- Closes the top of a saw's swing arm, which carries a sliding tube on rollers between two side plates.
- The side plates are 3 mm steel, 58 mm apart inside. Their straight top edges run from 30 mm behind the pivot's axis to 1,098 mm in front of it. A bent steel sheet closes the underside.
- The rollers' axles sit in both side plates, so these must stay parallel.
- The highest rollers reach up to 27 mm below the top edges.
- A bought brush hangs over one of these rollers and keeps chips off it. It has M5 threads on the arm's centreline, 600 and 700 mm in front of the pivot, and its screws must be reached from above.
- Load: 650 N downward at 2.1 m from the pivot. Where the side plates narrow to 264 mm in height, 380 mm out, that makes 1,118 Nm.
- Chips fall on it all day. 300 a year.

Two 3 mm side plates alone would lean and spread, and the rollers between them would no longer run true. A strip along the top, with the one below, makes them a box. It also keeps chips off the rollers.

The strip is laser-cut from 4 mm S235, 58 mm wide and 1,128 mm long. It lies between the side plates, flush with their top edges, so its width sets their distance when the arm is welded. It runs their full length, and the box has no open stretch. Its underside stays 23 mm above the highest rollers.

Bending doesn't decide the thickness. At the narrow section the box has a modulus of about 129,000 mm³, and 1,118 Nm / 129,000 mm³ = 9 MPa.

Two 5.5 mm holes, 100 mm apart, take the brush's screws from above. The strip is powder-coated with the arm.

The part in FreeCAD (millimetres):

```python
"""Arm top.

The origin is the middle of the strip's underside, 534 mm in front of the pivot's axis; +y points back toward the pivot.
"""

import FreeCAD as App
import Part
from FreeCAD import Vector


def grid(us, vs):
    return [(u, v) for u in us for v in vs]


def both(half, middle=0):
    return middle - half, middle + half


ARM_W = 64
ARM_T = 3
ARM_U = 1098
TAIL_U = -30
SLIDE_H = 120
SLIDE_Z = 442
ARM_ROLLER_D = 50
ARM_ROLLERS = [(u, SLIDE_Z + s * (SLIDE_H + ARM_ROLLER_D) / 2) for u, s in ((1035, 1), (650, 1), (1050, -1), (740, -1), (385, -1))]
BRUSH_SCREWS = grid([0], both(50))


def plate(length, width, t, points, d):
    """A flat rectangle with holes."""
    p = Part.makeBox(length, width, t, Vector(-length / 2, -width / 2, 0))
    return p.cut([Part.makeCylinder(d / 2, t + 2, Vector(u, v, -1)) for u, v in points])


def make_arm_top():
    middle = (ARM_U + TAIL_U) / 2 - ARM_ROLLERS[1][0]
    return plate(ARM_W - 2 * ARM_T, ARM_U - TAIL_U, 4, [(u, middle + v) for u, v in BRUSH_SCREWS], 5.5)


result = make_arm_top()
Part.show(result)
```
